Between the last bending joint of a small robot arm and its turning tool drive sits one bracket. Datum: the bending axis is y, the tool's axis runs along z at x = −61.
- Bending drive: 60 mm housing from −y, ending at y = 9.5; its 40 mm motor passes on to y = 25. Three M2.5 bolts on a 44.7 mm circle, one of them toward +x; a 2.5 mm dowel toward +z.
- A fork's cheeks pass at y = −21.5 and +22, its crotch 32 mm from the axis. A rubber lip runs on a flat ring, 50/55.8 mm, at y = 19.3.
- Tool drive: its hub's face comes to z = 12, with a 29 mm pilot 2 mm long, six M3 threads on a 24 mm circle and a 2.5 mm dowel 12 mm out, toward +x. Its screws go in from behind.
- The harness needs free turns 32 mm across and 18 mm high behind that hub, and a way there for a 9 × 5.5 mm sleeve.
- Two M10 push buttons, 11 mm deep, within a thumb's reach on both sides.
- Peak torque 19 N m. 800 a year; splashed.

Two axes at right angles, 61 mm apart, leave under 1 mm between a 60 mm cup round the tool's axis and the saddle of the bending drive. So the load passes mainly beside the drive: a 12 mm eye, from y = 9.5 to 21.5, runs into the cup through a neck about 24 mm high.

The piece is cast in A356 with two cores, one for the cup and one for the harness's tunnel, and then milled at its seats. The cup is bored to 45 mm from behind, which gives room for the free turns and for a driver on the hub screws. Its floor is 5 mm thick, with the 2 mm pilot sunk into it, so the screws clamp 3 mm. A recess of 47.8 mm with an O-ring groove takes a lid.

Two facets, slanted by 16°, are milled on the cup's sides and give the buttons a flat seat. The neck has 1.5° of draft to both sides.

The model, in FreeCAD:

```python
"""Wrist bracket."""

import math
import FreeCAD as App
import Part
from FreeCAD import Vector

WRIST_OFFSET = 61
TOOL_SEAM = 12
METRIC = {
    2.5: {"clear": 2.7},
    3: {"clear": 3.4},
}
SEAM_GAP = 0.5
BAND = 5  # the narrow band behind a housing
EYE = 12  # the ring of the link that a pitch housing is bolted to; it adds a seam to the barrel
EYE_THREAD = 6.5  # the thread in it
DOWEL_FIT = 0.02
PILOT_DEPTH = 2  # of the hub in its link


class TRACK:  # the seal's track stands over the pilot
    step = 0.5


class DOWEL:  # it clocks a hub in a radial slot, after the pilot has entered
    angle = 270
    play = 0.05
    depth = 2


class COVER_SEAL:  # a face lip on the cover's rib, in a recess of the eye
    depth = 2.2


class TUNNEL:  # the harness's way through an eye, by depth from its outer face
    half = 4.5
    near = 4
    far = 9.5
    mouth = 4.5


class SMALL:
    """The sizes of one cartridge, and the stations along it that follow from them."""

    d, length, nose = 60, 38, 0
    seal = (30, 37)
    bolt, bolts, bolt_angle, bolt_circle = 2.5, 3, 30, 44.7
    pin_angle = 180
    hub_bolt, hub_circle = 3, 24
    pad = 3
    dowel, dowel_radius, dowel_slot = 2.5, 12, 1
    sleeve_d = 40
    cover_seal = (50, 56)
    tunnel_end = 49

    back = nose + length + BAND
    half = (length + BAND) / 2
    middle = nose + half
    eye_face = back - EYE
    pilot = seal[0] - 2 * TRACK.step


HUB_SCREWS = 6
DRAFT = 1.5
SADDLE_GAP = 0.3


class O_RING:  # holds the lid in its recess
    groove = 0.6
    width = 1.4
    start = 0.7


CUP_BACK, CUP_EDGE = -16, 1.2
CUP_BORE = 45


class NECK:  # z from and to, y
    back = -13
    front = 11
    side = -18


class LID:
    d = 47.8
    seat = 3


class BUTTON:  # on facets that start at z = 0; down is measured along them
    turn = 12
    slant = 16
    down = 8
    facet = 40
    thread = 10
    length = 11


X, Y, Z = Vector(1, 0, 0), Vector(0, 1, 0), Vector(0, 0, 1)


def polygon(points):
    return Part.Face(Part.makePolygon(points + points[:1]))


def spun(points):
    """The solid that an outline of (r, z) sweeps about z."""
    return polygon([Vector(r, 0, z) for r, z in points]).revolve(Vector(), Z, 360)


def disc(d, z0, z1):
    return Part.makeCylinder(d / 2, z1 - z0, Vector(0, 0, z0))


def block(x0, x1, y0, y1, z0, z1):
    return Part.makeBox(x1 - x0, y1 - y0, z1 - z0, Vector(x0, y0, z0))


def on_circle(d, angles):
    return [Vector(d / 2 * math.cos(math.radians(a)), d / 2 * math.sin(math.radians(a)), 0) for a in angles]


def tie_bolts(size):
    return on_circle(size.bolt_circle, [size.bolt_angle + 360 / size.bolts * k for k in range(size.bolts)])


def hub_screws(size):
    return on_circle(size.hub_circle, range(0, 360, 360 // HUB_SCREWS))


def cup_dowel(size):
    """It stands in the link, and clocks the motor cup, which carries the encoders' chips."""
    return on_circle(size.bolt_circle, [size.pin_angle])[0]


def holes(points, cutter):
    """The same hole at each of the points."""
    return [cutter.translated(point) for point in points]


def placed(shape, place):
    return shape.transformed(place.toMatrix())


def cut_at(shape, place, cutters):
    for cutter in cutters:
        shape = shape.cut(placed(cutter, place))
    return shape


def wear_level(size):
    return size.back - COVER_SEAL.depth


def pitch_place(size, x, z, lean):
    """A pitch cartridge in the link whose eye holds it."""
    return App.Placement(Vector(x, -size.middle, z), App.Rotation(Y, lean) * App.Rotation(X, -90))


def roll_hub_place(x, z):
    return App.Placement(Vector(x, 0, z), App.Rotation(Z, 90))


WRIST_DRIVE = pitch_place(SMALL, 0, 0, 90)


def pad_depth(size):
    return PILOT_DEPTH + size.pad


def dowel_seat(size):
    """The dowel's slot with its lead-in. It only clocks the hub, which the pilot centres."""
    r, floor = (size.dowel + DOWEL.play) / 2, -PILOT_DEPTH - DOWEL.depth
    side = [(r, floor), (r, -PILOT_DEPTH - 0.3), (r + 0.3, -PILOT_DEPTH)]
    inner = size.dowel_radius - size.dowel_slot / 2
    outer = size.dowel_radius + size.dowel_slot / 2

    half = [(0, floor)] + side + [(0, -PILOT_DEPTH)]
    end = polygon([Vector(0, -y, z) for y, z in half]).revolve(Vector(), Z, 180)
    whole = side + [(-y, z) for y, z in side[::-1]]
    middle = polygon([Vector(inner, y, z) for y, z in whole]).extrude(Vector(size.dowel_slot, 0, 0))
    seat = middle.multiFuse([
        end.translated(Vector(outer, 0, 0)),
        end.rotated(Vector(), Z, 180).translated(Vector(inner, 0, 0)),
    ]).removeSplitter()
    return seat.rotated(Vector(), Z, DOWEL.angle)


def hub_seat(link, size, place, way_d):
    """Cuts what a link needs to carry a hub: pilot, screw holes, the dowel's slot and the way for the harness."""
    through, r = -pad_depth(size) - 3, size.pilot / 2
    pilot = spun([(0, 0), (r + 0.3, 0), (r, -0.3), (r, -PILOT_DEPTH), (way_d / 2, -PILOT_DEPTH), (way_d / 2, through), (0, through)])
    screws = holes(hub_screws(size), disc(METRIC[size.hub_bolt]["clear"], through, 0))
    return cut_at(link, place, [pilot] + screws + [dowel_seat(size)])


def housing_seat(link, size, place):
    """Cuts what a link needs to carry a housing: the bore for the motor cup, the threads for the tie bolts and the dowel's hole."""
    r, z = size.sleeve_d / 2, size.eye_face
    bore = spun([(0, z), (r + 0.3, z), (r, z + 0.3), (r, z + EYE), (0, z + EYE)])
    threads = holes(tie_bolts(size), disc(size.bolt, z, z + EYE))
    dowel = holes([cup_dowel(size)], disc(size.dowel - DOWEL_FIT, z, z + EYE))
    return cut_at(link, place, [bore] + threads + dowel)


def eye(link, size, place):
    """Cuts the saddle for a pitch cartridge, and adds the eye that it is bolted to, with the recess for the cover's seal."""
    seal, floor = size.cover_seal[1] / 2, wear_level(size)
    link = cut_at(link, place, [disc(size.d + 2 * SADDLE_GAP, -20, size.eye_face)])
    link = link.fuse(placed(disc(size.d, size.eye_face, size.back), place)).removeSplitter()
    link = housing_seat(link, size, place)
    clearance = holes(tie_bolts(size), disc(METRIC[size.bolt]["clear"], size.eye_face + EYE_THREAD, size.back))
    recess = spun([(0, floor), (seal, floor), (seal, size.back - 0.3), (seal + 0.3, size.back), (0, size.back)])
    return cut_at(link, place, clearance + [recess, eye_notch(size), tunnel(size)])


def eye_notch(size):
    """From the eye's outer face down into the tunnel."""
    length = 13
    end = size.sleeve_d / 2 + TUNNEL.mouth
    notch = block(-TUNNEL.half, TUNNEL.half, end - length, end, size.back - TUNNEL.near, size.back)
    return notch.makeFillet(3.2, [e for e in notch.Edges if e.BoundBox.ZLength > TUNNEL.near / 2])


def tunnel(size):
    """Cored from the eye's bore into the link, so that the harness never meets the open saddle."""
    return block(-TUNNEL.half, TUNNEL.half, size.sleeve_d / 2 - 4, size.tunnel_end, size.back - TUNNEL.far, size.back - TUNNEL.near)


def o_ring_groove(d, floor):
    """In a recess that opens toward -z."""
    return disc(d + 2 * O_RING.groove, floor - O_RING.start - O_RING.width, floor - O_RING.start)


CHEEK_WAY = 14
CUP = App.Placement(Vector(-WRIST_OFFSET, 0, 0), App.Rotation())
LID_SEAT = CUP_BACK + LID.seat


def button_place(way):
    """On one of the two slanted facets, with z pointing out of it."""
    turn = App.Placement(Vector(), App.Rotation(Z, way * BUTTON.turn))
    slant = App.Placement(Vector(0, way * SMALL.d / 2, 0), App.Rotation(X, -way * (90 + BUTTON.slant)))
    down = App.Placement(Vector(0, way * BUTTON.down, 0), App.Rotation())
    return CUP * turn * slant * down


def wrist_neck():
    """From the cup to the saddle, drafted to both sides."""
    taper = math.tan(math.radians(DRAFT))
    half = [(y, abs(y) * taper) for y in (NECK.side, 0, SMALL.half - SEAM_GAP)]
    points = [(y, NECK.back + d) for y, d in half] + [(y, NECK.front - d) for y, d in half[::-1]]
    profile = polygon([Vector(-WRIST_OFFSET, y, z) for y, z in points])
    return profile.extrude(Vector(WRIST_OFFSET - SMALL.d / 2 + 8, 0, 0))


def make_wrist_bracket():
    """The eye for the bending drive and, beside it, the cup that carries the tool drive's hub."""
    r = SMALL.d / 2
    cup = spun([(0, CUP_BACK), (r - CUP_EDGE, CUP_BACK), (r, CUP_BACK + CUP_EDGE), (r, TOOL_SEAM), (0, TOOL_SEAM)])
    bracket = placed(cup, CUP)
    side = BUTTON.facet / 2
    for way in (1, -1):
        bracket = cut_at(bracket, button_place(way), [block(-side, side, -side, side, 0, 10)])
    bracket = bracket.fuse(wrist_neck()).removeSplitter()
    bracket = eye(bracket, SMALL, WRIST_DRIVE)
    bracket = cut_at(bracket, CUP, [
        disc(CUP_BORE, CUP_BACK, TOOL_SEAM - pad_depth(SMALL)),
        disc(LID.d, CUP_BACK, LID_SEAT),
        o_ring_groove(LID.d, LID_SEAT),
    ])
    bracket = hub_seat(bracket, SMALL, roll_hub_place(-WRIST_OFFSET, TOOL_SEAM), CHEEK_WAY)
    for way in (1, -1):
        bracket = cut_at(bracket, button_place(way), [disc(BUTTON.thread, -BUTTON.length, 0)])
    return bracket.removeSplitter()


result = make_wrist_bracket()
Part.show(result)
```
